This hub carries a belt pulley on the lower end of a shaft and must pass 20 N m either way without play. Datum: the pulley's seating face, z up, in mm.

The shaft's end is a 1:10 taper, 16 across at z 1 and 18 at z 21. It has a key 5 wide, at 0°, whose top lies 10.5 from the axis. An M6 with a washer draws the hub up with 6.5 kN; take friction as 0.12. The pulley comes from below: its recess is 48 in diameter and 3 deep, with six M4 screws on a 41 circle, the first at 0°, reaching 8 up, and a 4 mm dowel at 30° on that circle, entering 8. Above turns another pulley, whose screw heads hang down to z 15 and leave a clear middle of 34; its web leaves 33 from z 19 up, and its rim, which with a flag and its screws under it hangs down to z 8.5, leaves 52. A nut begins at z 25. Dry air. Sixty a year.

A key alone would let the hub rock at each reversal, so the taper carries the torque. At a mean radius of 8.46 mm it holds 6,500 × 0.12 × 8.46/(0.05 + 0.12) = 39 N m, nearly twice the load. The key only sets the angle.

The flange is 47.99 mm across, 0.01 under the pulley's recess, so the pulley runs true. It is 11 mm thick, enough for the M4 threads and a blind dowel hole, and stays 4 mm under the web's screw heads above and 2 mm inside the rim. A nose of 30 mm diameter continues up between those heads with 2 mm to spare, enters the web's bore with 1.5 mm to spare, and brings the taper bore to 19.5 mm length.

The keyway leaves 4 mm of wall in the nose. The taper's pressure of about 43 MPa pulls there with some 90 MPa on average, which suits stainless 304. Pilot and bore are turned in one chucking; the keyway is broached.

CAD program (FreeCAD, mm):

```python
"""Pulley hub."""

import math
import FreeCAD as App
import Part
from FreeCAD import Vector

DRILL_POINT = 118
PULLEY_PLAY = 0.01  # off the spigots that centre the pulleys (h6), so that a belt's tension stays even round a turn
TAPER, TAPER_PRESS = 0.1, 0.02  # 1:10 on the diameter; the bore is drawn this much under the shaft's taper, but the M6's pull sets how tight it sits
LEAD_IN, EDGE = 0.5, 0.3
INNER_FOOT = 179  # the shaft's lower end; this and HUB_Z are heights in the machine, while the part has z = 0 on the pulley's seating face
FACE_PCD = 41
FACE_DOWEL_ANGLE = 30
FACE_DOWEL, DOWEL_SEAT = (4, 16), 8  # a pulley's dowel is shut in between a blind hole in the hub and a blind slot in the pulley
HUB_SEAT_D, HUB_KEY, HUB_KEY_FLOOR = 16, (5, 16), 5.5  # the taper's small end; DIN 6885 key 5 x 5 x 16, and its floor from the axis
HUB_KEYWAY_REACH = HUB_KEY_FLOOR + HUB_KEY[0] + 0.3
HUB_Z, HUB_H, HUB_FLANGE_H, HUB_NOSE_D = INNER_FOOT - 1, 19.5, 11, 30
PULLEY_PILOT_D = 48
PULLEY_SPIGOT_D = PULLEY_PILOT_D - PULLEY_PLAY
DOWN = Vector(0, 0, -1)


def polar(r, angle):
    return Vector(r * math.cos(math.radians(angle)), r * math.sin(math.radians(angle)), 0)


def facing(point, way):
    """A place at the point whose z axis looks along the way."""
    return App.Placement(point, App.Rotation(Vector(0, 0, 1), way))


def contour(corners):
    """The (radius, z) points of a turned outline. A corner is (diameter, z) or (diameter, z, chamfer)."""
    plain = [(c[0] / 2, c[1]) for c in corners]
    points = []
    for k, (corner, here) in enumerate(zip(corners, plain)):
        if len(corner) == 2:
            points.append(here)
            continue
        for other in (plain[k - 1], plain[(k + 1) % len(plain)]):
            share = corner[2] / math.dist(here, other)
            points.append(tuple(a + (b - a) * share for a, b in zip(here, other)))
    return points


def half_section(corners):
    """The face that a turned piece is revolved from."""
    points = [Vector(r, 0, z) for r, z in contour(corners)]
    return Part.Face(Part.makePolygon(points + points[:1]))


def turned(corners):
    return half_section(corners).revolve(Vector(0, 0, 0), Vector(0, 0, 1), 360)


def point_length(d):
    return d / 2 / math.tan(math.radians(DRILL_POINT / 2))


def blind_hole(d, depth, core, core_depth, flat=False):
    """A tapped or reamed hole of diameter d, over a deeper core hole that ends in the drill's point, or flat."""
    corners = [(0, 0), (d, 0), (d, -depth), (core, -depth), (core, -core_depth), (0, -core_depth - (0 if flat else point_length(core)))]
    return turned(list(dict.fromkeys(corners)))


def dowel_hole(d, depth, jig=False):
    """In a drill jig the reamer goes as deep as the drill's full diameter; on the mill it stops 1 short."""
    return blind_hole(d, depth, round(d - 0.2, 1), depth + (0 if jig else 1))


FACE_DOWEL_AT = polar(FACE_PCD / 2, FACE_DOWEL_ANGLE)


def hub_seat(z):
    """The diameter of the shaft's taper at that height in the machine."""
    return HUB_SEAT_D + TAPER * (z - INNER_FOOT)


HUB_OUTSIDE = [(PULLEY_SPIGOT_D, 0, LEAD_IN), (PULLEY_SPIGOT_D, HUB_FLANGE_H, EDGE), (HUB_NOSE_D, HUB_FLANGE_H), (HUB_NOSE_D, HUB_H, LEAD_IN)]
HUB_INSIDE = [(hub_seat(HUB_Z + HUB_H) - TAPER_PRESS, HUB_H, EDGE), (hub_seat(HUB_Z) - TAPER_PRESS, 0, EDGE)]

hub = turned(HUB_OUTSIDE + HUB_INSIDE)
hub = hub.cut(Part.makeBox(HUB_KEYWAY_REACH, HUB_KEY[0], HUB_H, Vector(0, -HUB_KEY[0] / 2, 0)))
for k in range(6):
    hub = hub.cut(Part.makeCylinder(4 / 2, HUB_H, polar(FACE_PCD / 2, 60 * k)))  # M4
dowel = dowel_hole(FACE_DOWEL[0], DOWEL_SEAT)
hub = hub.cut(dowel.transformed(facing(FACE_DOWEL_AT, DOWN).toMatrix()))

result = hub
Part.show(result)
```
